- Spins in the fixed base of a drone motor, carries the rotor bell and takes the propeller's pull.
- All heights are from the arm's top face.
- Two bearings, bore 6 mm: one from 0.5 to 5.5, one from 22.5 to 27.5. The shaft must slide through both by hand.
- A wave washer, 6.2 × 8.6 mm and 0.5 mm high when fitted, sits on the upper bearing and needs a face to push on.
- Bell: bore 6.00 mm, from 31 to 34.85, to be fixed for good.
- Propeller hub 12 mm high, seated on the bell at 35.5, bore 6.05 mm, then a 1.6 mm washer and an M6 lock nut 7 mm high, tightened to 2.5 kN.
- Below the lower bearing, a 9 mm washer with an M3 × 6 screw keeps the shaft in.
- 68 N upward, 8,900 rpm, outdoors in drizzle. 3,000 a year.

Drizzle and running fits call for a stainless steel that hardens, so it is 420, turned between collet and centre, hardened, and ground on its seats. The top end has a 60° centre hole, 2.12 mm across at the mouth, with a 1 mm pilot to 2.3 mm deep. In a plain 90° cone 1.1 mm deep, a 60° centre would bear only on its point; here it bears on the cone's sides, and the pilot keeps its point clear.

The journal is 5.985 mm, which slides through both inner rings, so no pressing force goes through the balls. A collar 8.6 mm across, from 28 to 31, gives the wave washer its face on one side and stops the bell on the other. Above it a seat of 6.03 mm is pressed into the bell's 6.00 mm bore.

The propeller stack ends at 35.5 + 12 + 1.6 + 7 = 56.1, so the M6 thread runs from 47 to 58 and the nut's locking ring is fully engaged. A relief 4.7 mm across lets the thread run out. It is the weakest section under the nut: 2,500 N on 17.3 mm² is 144 MPa, modest for hardened steel.

The foot has an M3 thread 8 mm deep for the end screw.

CAD program (FreeCAD, mm):

```python
"""Motor shaft."""

import FreeCAD as App
import Part
from FreeCAD import Vector

BEARING_BORE = 6
JOURNAL_D = BEARING_BORE - 0.015  # slides through both inner rings with 0.004 to 0.018 of play
WAVE_WASHER = (8.6, 6.2, 0.5)  # outside, bore, fitted height: it preloads the pair
STATOR_H = 18
STATOR_Z = 9.5
STATOR_TOP = STATOR_Z + STATOR_H
LOWER_BEARING_Z = 0.5
BELL_CEILING = 31
SEAT_Z = 35.5
LEAD_IN = 0.3
SHAFT_D, SHAFT_PRESS, SHAFT_TOP, COLLAR_D = 6, 0.03, 58, 8.6  # propeller thread M6
THREAD_Z, RELIEF_D, RELIEF_W = 47, 4.7, 2
CENTRE_D, PILOT_D, PILOT_DEPTH = 2.12, 1, 2.3  # 60° centre hole; the pilot keeps the centre's point clear
THREAD_CHAMFER = 0.7
END_SCREW, END_THREAD, END_HOLE = 3, 8, 11
COLLAR_Z = STATOR_TOP + WAVE_WASHER[2]


def revolved(profile):
    """A solid of revolution about z from (radius, height) points."""
    points = [Vector(radius, 0, height) for radius, height in profile]
    face = Part.Face(Part.makePolygon(points + points[:1]))
    return face.revolve(Vector(0, 0, 0), Vector(0, 0, 1), 360)


lead, r, journal, seat = LEAD_IN, SHAFT_D / 2, JOURNAL_D / 2, (SHAFT_D + SHAFT_PRESS) / 2
foot, relief = LOWER_BEARING_Z, THREAD_Z - RELIEF_W
centre_cone = (CENTRE_D - PILOT_D) / 2 * 3 ** 0.5  # its height, at 60° between the sides
shaft = revolved([(0, foot), (journal - lead, foot), (journal, foot + lead), (journal, COLLAR_Z), (COLLAR_D / 2, COLLAR_Z), (COLLAR_D / 2, BELL_CEILING),
                  (seat, BELL_CEILING), (seat, SEAT_Z - 1), (r, SEAT_Z - 0.5), (r, relief), (RELIEF_D / 2, relief), (RELIEF_D / 2, THREAD_Z),
                  (r, THREAD_Z), (r, SHAFT_TOP - THREAD_CHAMFER), (r - THREAD_CHAMFER, SHAFT_TOP), (CENTRE_D / 2, SHAFT_TOP),
                  (PILOT_D / 2, SHAFT_TOP - centre_cone), (PILOT_D / 2, SHAFT_TOP - PILOT_DEPTH), (0, SHAFT_TOP - PILOT_DEPTH)])
end = Vector(0, 0, foot)
shaft = shaft.cut(Part.makeCone(END_SCREW / 2 + 0.2, 0, END_SCREW / 2 + 0.2, end))
shaft = shaft.cut(Part.makeCylinder(END_SCREW / 2, END_THREAD, end))
shaft = shaft.cut(Part.makeCylinder((END_SCREW - 0.5) / 2, END_HOLE, end))

result = shaft.removeSplitter()
Part.show(result)
```
